The body houses a slim gripper's drive, and machines bolt to it. Datum: middle of the lower face, z up, x through the thickness.

- Guide above (z 63) and cap below are 34 x 56 mm, corner radius 2, and lie flush.
- The drive hangs from the guide: x ±14.8; y ±21.7 for the top 19 mm, then ±14.6 down to z 8.6. A gear at x 10.8 to 13.8 reaches y -22.1. At each end a notch, 10 mm wide and cut back to y ±19.3, clears the guide screw's seat.
- Guide: M3 screws from below at (0, ±22); 2 mm dowels at (-14.5, -24.5) and (14.5, 24.5).
- Circuit board: top at z 3.5, M2 at (±11.9, ±18.8), one way round.
- Cap: M2.5 at (±13.5, ±24.3); its pilot, 1 mm high, enters the board's recess with 0.1 mm of play all round.
- Mounting, centred at z 31.5: M3 x 4 deep, 40 x 20 on both broad faces, 24 x 29.5 on the -y face; 2.5 mm dowel hole and slot midway.
- +y face: M10 x 1 gland at z 20, 3 mm button at z 7.5, 1.5 mm lamps at z 4, x 0 and ±4.
- -x face: access for a 2 mm key at y -12.8, z 53.3.
- Loads: 200 N down, 73 N along x at z 96.
- Dry indoor use; 1,500 a year.

The drive nearly fills the thickness, yet the mounting threads need depth. A plain rectangular cavity can't give both, so the inside is a cross.

- The main room is 30 x 34 mm and leaves 2 mm side walls.
- End bays, 18 mm wide, reach y ±25. They give a driver access to the guide screws and leave 3 mm end walls, which give the gland three turns of thread.
- The four corners stay solid below the drive's head. At the broad-face screws the metal is 8 mm thick. At the narrow-face ones it is 11 mm for the lower pair and 5.9 mm for the upper, which back onto the head's pocket.

The bays stop 19 mm below the top, so a ledge carries each guide screw. A wider pocket, 19.2 mm deep, takes the drive's head, with a local cut for its gear.

The board's recess has a nose at one end only, so the board can't go in reversed.

It is milled from 6061-T6 on all six sides and anodised grey; a casting tool isn't worth its cost at 1,500 a year. Shallow grooves, 0.3 mm deep, mark the broad faces and leave 1.7 mm of side wall beneath them.

CAD program (FreeCAD, mm):

```python
"""Body."""

import FreeCAD as App
import Part
from FreeCAD import Vector
from math import pi, radians, sqrt, tan

THICK, WIDE, CORNER_R = 34, 56, 2
BODY_H = 63
SEAM = 0.2
LEAD_IN = 0.3
PITCH = {1.6: 0.35, 2: 0.4, 2.5: 0.45, 3: 0.5, 4: 0.7, 10: 1}
CLEARANCE = {1.6: 1.8, 2: 2.2, 2.5: 2.9, 3: 3.4}
PIN_D = 2
CAP_THREAD = 5.5
M2_THREAD = 4.7
DOWEL_ROOM = 3.5
MOUNT_M, MOUNT_DEPTH = 3, 4
LOCATE_D, LOCATE_DEPTH, LOCATE_SLOT = 2.5, 3.2, 3.5
END_PATTERN, SIDE_PATTERN = (24, 29.5), (40, 20)
GROOVE_W, GROOVE_DEPTH, GROOVE_Y = 1, 0.3, 10.5
PAD_INNER, PAD_OUTER, PAD_R = 15.25, 25.3, 3
PAD_HEIGHTS = {-1: 34.5, 1: 47}
ROOM, ROOM_R = (30, 34), 5.5
BAY, BAY_R, LEDGE = (18, 50), 5.5, 19
RECESS, NOSE_W, RECESS_R, RECESS_H = (30, 44), 20, (3.2, 1.2, 1.7), 3.5
HEAD_POCKET_Y, HEAD_POCKET_H, TONGUE_W, TONGUE_Y, POCKET_R = 22.1, 19.2, 6.4, 19.55, 2.2
GEAR_POCKET_X, GEAR_POCKET_Y, GEAR_POCKET_H = (9.3, 15), (-23.2, -15), 14
GUIDE_SCREWS = [(0, -22), (0, 22)]
GUIDE_DOWELS = [(-14.5, -24.5), (14.5, 24.5)]
CAP_SCREWS = [(sx * 13.5, sy * 24.3) for sx in (-1, 1) for sy in (-1, 1)]
GLAND_M = 10
GLAND_Z = 20
GLAND_THREAD = 5
LAMP_D, LAMP_Z, LAMP_X = 1.5, 4, (-4, 0, 4)
BUTTON_HOLE, BUTTON_WELL, BUTTON_Z = 3, (4, 2.2), 7.5  # the head never seats before the switch has tripped
END_WALL, SIDE_WALL = (WIDE - BAY[1]) / 2, (THICK - ROOM[0]) / 2
RELEASE_HOLE = 3
RELEASE_WELL = (4.4, 0.7)
RACK_M = 0.5
WORM_M = 0.5
WORM_D = 10
WHEEL_TEETH = 50
WHEEL_R = WORM_M * WHEEL_TEETH / 2
PINION_Y = 3 * pi * RACK_M  # the drive's upright shaft, off the middle to give its worm wheel room
WORM_Y = PINION_Y - WHEEL_R - WORM_D / 2
WORM_Z = -9.7
BOARD_SCREWS = [(sx * 11.9, sy * 18.8) for sx in (-1, 1) for sy in (-1, 1)]

X, Y, Z = Vector(1, 0, 0), Vector(0, 1, 0), Vector(0, 0, 1)


def drill_depth(m, depth):
    """Depth at full diameter of the core hole under a thread of that depth."""
    return round(depth + 1.5 * PITCH[m] + 0.1, 1)


def plain_hole(d, depth):
    """A flat-ended hole down from z = 0."""
    return Part.makeCylinder(d / 2, depth, Vector(0, 0, 0), -Z)


def blind_hole(d, depth, m=0, thread=0):
    """A hole down from z = 0 that ends in a 140 degree point, with a thread M m at its mouth."""
    point = d / 2 * tan(radians(20))
    hole = plain_hole(d, depth).fuse(Part.makeCone(d / 2, 0, point, Vector(0, 0, -depth), -Z))
    if m:
        hole = hole.fuse(plain_hole(m, thread))
    return hole.removeSplitter()


def tapped(m, depth):
    return blind_hole(m - PITCH[m], drill_depth(m, depth), m, depth)


def face_plane(origin, x_dir, z_dir):
    """Placement of a face of the body, with z pointing out of it."""
    return App.Placement(origin, App.Rotation(x_dir, z_dir.cross(x_dir), z_dir, "ZXY"))


def sink(piece, tool, plane, spots):
    """Sinks a hole into the piece at each spot of a face."""
    tools = []
    for x, y in spots:
        place = plane * App.Placement(Vector(x, y, 0), App.Rotation())
        tools.append(tool.transformed(place.toMatrix()))
    return piece.cut(tools)


def pattern(size):
    return [(sx * size[0] / 2, sy * size[1] / 2) for sx in (-1, 1) for sy in (-1, 1)]


def mounting_face(piece, plane, size, slot_side=1):
    """Four M3 holes, with a dowel hole between one pair and a dowel slot between the other."""
    piece = sink(piece, tapped(MOUNT_M, MOUNT_DEPTH), plane, pattern(size))
    piece = sink(piece, blind_hole(LOCATE_D, LOCATE_DEPTH + 0.5), plane, [(-slot_side * size[0] / 2, 0)])
    slot = rounded(centred((LOCATE_SLOT, LOCATE_D), LOCATE_D / 2)).extrude(Vector(0, 0, -LOCATE_DEPTH))
    return sink(piece, slot, plane, [(slot_side * size[0] / 2, 0)])


def mirrored(half):
    """Corners (x, y, radius) of an outline from its half on one side of x = 0."""
    return half + [(-x, y, r) for x, y, r in half[::-1]]


def spanning(xs, ys, r):
    """Corners (x, y, radius) of a rectangle between its limits."""
    return [(xs[1], ys[0], r), (xs[1], ys[1], r), (xs[0], ys[1], r), (xs[0], ys[0], r)]


def centred(size, r):
    """Corners (x, y, radius) of a rectangle about the origin."""
    x, y = size[0] / 2, size[1] / 2
    return spanning((-x, x), (-y, y), r)


def recess(inset=0):
    """Outline of the body's recess. Its nose, at the far end only, lets board and cap in one way round."""
    x, y, nose_x, nose_y = (size / 2 - inset for size in (*RECESS, NOSE_W, BAY[1]))
    corner, root, tip = RECESS_R[0] - inset, RECESS_R[1] + inset, RECESS_R[2] - inset
    return mirrored([(x, -y, corner), (x, y, corner), (nose_x, y, root), (nose_x, nose_y, tip)])


def rounded(corners):
    """A face through right-angled corners (x, y, radius), given in order."""
    points = [Vector(x, y, 0) for x, y, r in corners]
    bends = []
    for i, point in enumerate(points):
        r = corners[i][2]
        back = (points[i - 1] - point).normalize()
        ahead = (points[(i + 1) % len(points)] - point).normalize()
        middle = point + (back + ahead) * (r * (1 - sqrt(0.5)))
        bends.append((point + back * r, middle, point + ahead * r))
    edges = []
    for i, (start, middle, end) in enumerate(bends):
        last = bends[i - 1][2]
        if (start - last).Length > 1e-6:  # two full roundings leave no straight between them
            edges.append(Part.LineSegment(last, start).toShape())
        if corners[i][2]:
            edges.append(Part.Arc(start, middle, end).toShape())
    return Part.Face(Part.Wire(edges))


def pad_groove(side):
    """Outline (y, z, radius) of the round-ended groove round a mounting pad, about the middle of the broad face."""
    h, w = PAD_HEIGHTS[side] / 2, GROOVE_W / 2
    end, outer, inner = side * (PAD_OUTER + w), side * (PAD_INNER - w), side * (PAD_INNER + w)
    return [(end, h + w, w), (outer, h + w, PAD_R + w), (outer, -h - w, PAD_R + w), (end, -h - w, w),
            (end, -h + w, w), (inner, -h + w, PAD_R - w), (inner, h - w, PAD_R - w), (end, h - w, w)]


HEAD_POCKET = mirrored([(TONGUE_W / 2, -TONGUE_Y, 0), (TONGUE_W / 2, -HEAD_POCKET_Y, POCKET_R), (ROOM[0] / 2, -HEAD_POCKET_Y, POCKET_R),
                        (ROOM[0] / 2, HEAD_POCKET_Y, POCKET_R), (TONGUE_W / 2, HEAD_POCKET_Y, POCKET_R), (TONGUE_W / 2, TONGUE_Y, 0)])

foot = App.Placement(Vector(0, 0, 0), App.Rotation(Y, 180))
recess_floor = App.Placement(Vector(0, 0, RECESS_H), App.Rotation(Y, 180))
top = App.Placement(Vector(0, 0, BODY_H), App.Rotation())

body = rounded(centred((THICK, WIDE), CORNER_R)).extrude(Vector(0, 0, BODY_H))
body = body.makeChamfer(SEAM, [e for e in body.Edges if e.BoundBox.ZLength < 0.01])

# The board's recess and the pocket for the drive's head, each with a lead-in
body = body.cut(rounded(recess()).extrude(Vector(0, 0, RECESS_H)))
body = sink(body, rounded(HEAD_POCKET).extrude(Vector(0, 0, -HEAD_POCKET_H)), top, [(0, 0)])
for z in (0, BODY_H):
    mouth = [e for e in body.Edges
             if e.BoundBox.ZLength < 0.01 and abs(e.CenterOfMass.z - z) < 0.01
             and abs(e.CenterOfMass.x) < THICK / 2 - 1 and abs(e.CenterOfMass.y) < WIDE / 2 - 1]
    body = body.makeChamfer(LEAD_IN, mouth)

# Room for the drive, two end bays under the tongues, and room for the worm's gear
body = body.cut(rounded(centred(ROOM, ROOM_R)).extrude(Vector(0, 0, BODY_H)))
body = body.cut(rounded(centred(BAY, BAY_R)).extrude(Vector(0, 0, BODY_H - LEDGE)))
gear_pocket = rounded(spanning(GEAR_POCKET_X, GEAR_POCKET_Y, POCKET_R)).extrude(Vector(0, 0, -GEAR_POCKET_H))
body = sink(body, gear_pocket, top, [(0, 0)]).removeSplitter()

# Screws and dowels of guide, board and cap
body = sink(body, plain_hole(CLEARANCE[3], LEDGE), top, GUIDE_SCREWS)
body = sink(body, blind_hole(PIN_D, DOWEL_ROOM), top, GUIDE_DOWELS)
body = sink(body, tapped(2, M2_THREAD), recess_floor, BOARD_SCREWS)
body = sink(body, tapped(2.5, CAP_THREAD), foot, CAP_SCREWS)

# Broad faces: grooves, pads and mounting holes; the left face mirrors the right
outlines = [spanning((y - GROOVE_W / 2, y + GROOVE_W / 2), (-BODY_H / 2, BODY_H / 2), 0) for y in (-GROOVE_Y, GROOVE_Y)]
outlines += [pad_groove(side) for side in PAD_HEIGHTS]
grooves = Part.makeCompound([
    rounded(outline).translated(Vector(0, 0, -GROOVE_DEPTH)).extrude(Vector(0, 0, 2 * GROOVE_DEPTH))
    for outline in outlines])
for side in (-1, 1):
    middle = Vector(side * THICK / 2, 0, BODY_H / 2)
    body = sink(body, grooves, face_plane(middle, Y, X), [(0, 0)])
    body = mounting_face(body, face_plane(middle, Y, X * side), SIDE_PATTERN)
release = plain_hole(RELEASE_HOLE, SIDE_WALL).fuse(plain_hole(*RELEASE_WELL))
body = sink(body, release, face_plane(Vector(-THICK / 2, WORM_Y, BODY_H + WORM_Z), Y, -X), [(0, 0)])

# Narrow faces: mounting holes at the near one; gland, button and lamps at the far one
body = mounting_face(body, face_plane(Vector(0, -WIDE / 2, BODY_H / 2), X, -Y), END_PATTERN)
far = face_plane(Vector(0, WIDE / 2, 0), -X, Y)
body = sink(body, plain_hole(GLAND_M, GLAND_THREAD), far, [(0, GLAND_Z)])
button = plain_hole(BUTTON_HOLE, END_WALL + 1).fuse(plain_hole(*BUTTON_WELL))
body = sink(body, button, far, [(0, BUTTON_Z)])
body = sink(body, plain_hole(LAMP_D, END_WALL + 1), far, [(x, LAMP_Z) for x in LAMP_X])

result = body.removeSplitter()
Part.show(result)
```
